A ball bushing of 22.225 mm outside diameter ends level with the floor of a round recess, 38.3 mm across and 2.2 mm deep, in the rear plate of a weld head. This part keeps the bushing in, and lets a 12.7 mm shaft slide through. It also takes the heads of four M3 countersunk screws, on a 29 mm circle at 60, 120, 240 and 300°, which hold the motor's magnet core and carry up to 238 N together if the motor pulls the shaft back at full force. A part on the shaft comes within 1 mm of the plate's rear face, so nothing may stand out of the recess. It runs at up to 93 °C; 300 are needed a year.

A flat disc is enough, as it only covers the bushing's edge and spreads four screw heads. I laser cut it from 2 mm 5052 sheet, which needs no tool at 300 a year, and add the countersinks in a jig. Aluminium is not drawn by the magnets nearby.

At 2 mm it lies 0.2 mm below the rim of the recess. The countersinks, 6.3 mm wide at the face, are 1.2 mm deep, so 0.8 mm of straight hole remains under each head. The load is at most 60 N a screw.

The outside is 38 mm, for 0.15 mm of play all round. The 14 mm bore clears the shaft by 0.65 mm a side and still overlaps the bushing's end face by about 3.6 mm.

The part in CadQuery (millimetres):

```python
"""Bearing cap."""

import math
import cadquery as cq


def polar(radius, degrees):
    return radius * math.cos(math.radians(degrees)), radius * math.sin(math.radians(degrees))


SINK_D = 6.3
SINK_HOLE = 3.9
CAP_D = 38
CAP_T = 2
CAP_BORE = 14
CAP_PCD = 29
CAP_SCREWS = [polar(CAP_PCD / 2, angle) for angle in (60, 120, 240, 300)]

result = (
    cq.Workplane("XY")
    .circle(CAP_D / 2)
    .circle(CAP_BORE / 2)
    .extrude(CAP_T)
    .faces("<Z")
    .workplane(origin=(0, 0, 0))
    .pushPoints(CAP_SCREWS)
    .cskHole(SINK_HOLE, SINK_D, 90)
)
```
